When a robot's brake engages at speed, a steel ratchet has to stop while the motor shaft slips on for a moment. A lining is wanted for each side of that ratchet, bonded to a steel washer 53 mm across that turns with the 42 mm shaft. The ratchet offers a flat ring from 42.2 to 53 mm diameter as its rubbing face. A spring presses the stack with about 200 N, and the clutch must slip at 3.3 Nm at the motor. The stack allows 1 mm for each lining. It runs dry. There are two linings in each of two clutches per arm: 4,000 a year.

With two rubbing faces at a mean radius of 23.9 mm, 200 N gives 3.3 Nm if friction is 0.35. A resin-bonded sheet against dry steel can be expected to give that; each batch should be checked, and the clutch is set by measured torque in any case.

The disc is a plain ring of phenolic laminate, 1 mm thick, 42.6 to 53 mm across. The bore stays 0.3 mm a side off the shaft, so the lining never rubs there. The outside matches the washer that backs it, which uses the full width for the bond. Pressure is only 200 / 781 = 0.26 MPa, so wear in the few emergency stops should be slight.

Laser cutting from sheet needs no die and leaves both faces as supplied, flat and of even thickness.

The model, in build123d:

```python
"""Large friction disc."""

from dataclasses import dataclass
from build123d import *

@dataclass(frozen=True)
class Size:
    """One size of joint module. Z is its axis, toward the cap; X points out of the side port."""

    name: str
    # outside
    radius: float
    belly: float  # where the barrel is widest
    cap_r: float
    cap_edge: float
    top: float
    skirt: float
    face: float
    port: float
    flange_r: float
    band_wall: float
    slide_ring: float  # its width, between flange and band
    blend: tuple  # length of the blend into the port: at its crown, at its flank
    seam_low: tuple  # heights of the rim's edges: at the back, the middle, the port
    seam_high: tuple
    link_band: tuple  # length and far radius of the band at a link's end
    post_r: float
    post_angles: tuple
    board_turn: float  # from a cap's post to the boards' post beside it
    # flanges
    flange_t: float
    bolt: tuple  # diameter, length, count
    bolt_r: float
    key: tuple  # DIN 6885 A, lying along the radius on the bolt circle: width, length
    pilot_r: float
    wall: float
    # strain-wave gear
    gear: str
    ratio: int
    torque: tuple  # lasting and peak: the lesser of what gear and motor give
    gear_r: float
    spline_r: float
    pitch_r: float
    outer_r: float
    inner_r: float
    gear_screw: tuple  # diameter, outer length, inner length
    ring: float
    brim: float
    plate: float
    seat: float
    gear_grams: tuple  # outer ring, circular spline, flexspline, wave generator
    # motor and shaft
    journal_r: float
    shaft_bore_r: float
    bearing: str
    bearing_r: float
    preload_washer: tuple  # width, strip, waves, free height
    circlip: tuple  # DIN 471: groove diameter, thickness
    tube_r: float
    stator_r: float
    rotor_r: float
    stator: tuple  # from, to
    motor: str
    motor_grams: tuple
    # brake and boards
    deck: float
    wave_washer: tuple  # strip, waves, free height
    brake_angle: float
    code_rings: tuple  # the motor's and the output's: sensor, pole pairs
    post_length: float
    notch_r: float  # where the boards' notch for the leads begins
    power_plug: tuple  # kind, poles
    motor_poles: int


LARGE = Size(
    name="Large", radius=76.5, belly=-15, cap_r=73, cap_edge=10, top=99, skirt=-79, face=-99, port=82, flange_r=74, band_wall=1.5, slide_ring=3,
    blend=(4.5, 26), seam_low=(19, 60, 82), seam_high=(43, 68, 86), link_band=(19, 70.6), post_r=64, post_angles=(45, 135, 225, 315), board_turn=-7,
    flange_t=11, bolt=(6, 20, 10), bolt_r=64, key=(4, 8), pilot_r=56.5, wall=4.5,
    gear="SHG-32-120", ratio=120, torque=(281, 375), gear_r=71, spline_r=55, pitch_r=41, outer_r=66, inner_r=50, gear_screw=(5, 50, 16),
    ring=-77, brim=-49, plate=-45.5, seat=-38.5, gear_grams=(1150, 1200, 190, 400),
    journal_r=22.5, shaft_bore_r=18, bearing="6809", bearing_r=29, preload_washer=(3.7, 0.6, 5, 2.3), circlip=(39.5, 1.75), tube_r=17, stator_r=57.5, rotor_r=34, stator=(-37, 2),
    motor="115 x 39, 48 V, 3.25 Nm 15 A, peak 20 A", motor_grams=(1050, 330),
    deck=8, wave_washer=(0.6, 4, 3.7), brake_angle=180, code_rings=(("iC-MU150", 64), ("iC-MU", 64)), post_length=80, notch_r=53.5, power_plug=("MF", 4), motor_poles=6)
LINING_T = 1


def turned(profile, mode=Mode.ADD, plane=Plane.XY):
    """Revolves a closed (radius, height) profile about the plane's normal."""
    outline = Wire.make_polygon([plane.from_local_coords((r, 0, z)) for r, z in profile])
    return revolve(Face(outline), Axis(plane.origin, plane.z_dir), mode=mode)


def annulus(r0, r1, z0, z1, mode=Mode.ADD, plane=Plane.XY):
    return turned([(r0, z0), (r1, z0), (r1, z1), (r0, z1)], mode, plane)


def clutch_seat_r(s):
    return s.journal_r - 1.5


def clutch_r(s):
    return s.journal_r + 4


s = LARGE
r0 = clutch_seat_r(s) + 0.3
r1 = clutch_r(s)
length = LINING_T
edge = 0

with BuildPart() as ring:
    annulus(r0, r1, 0, length)
    if edge:
        chamfer(ring.edges().filter_by(GeomType.CIRCLE), edge)

result = ring.part
```
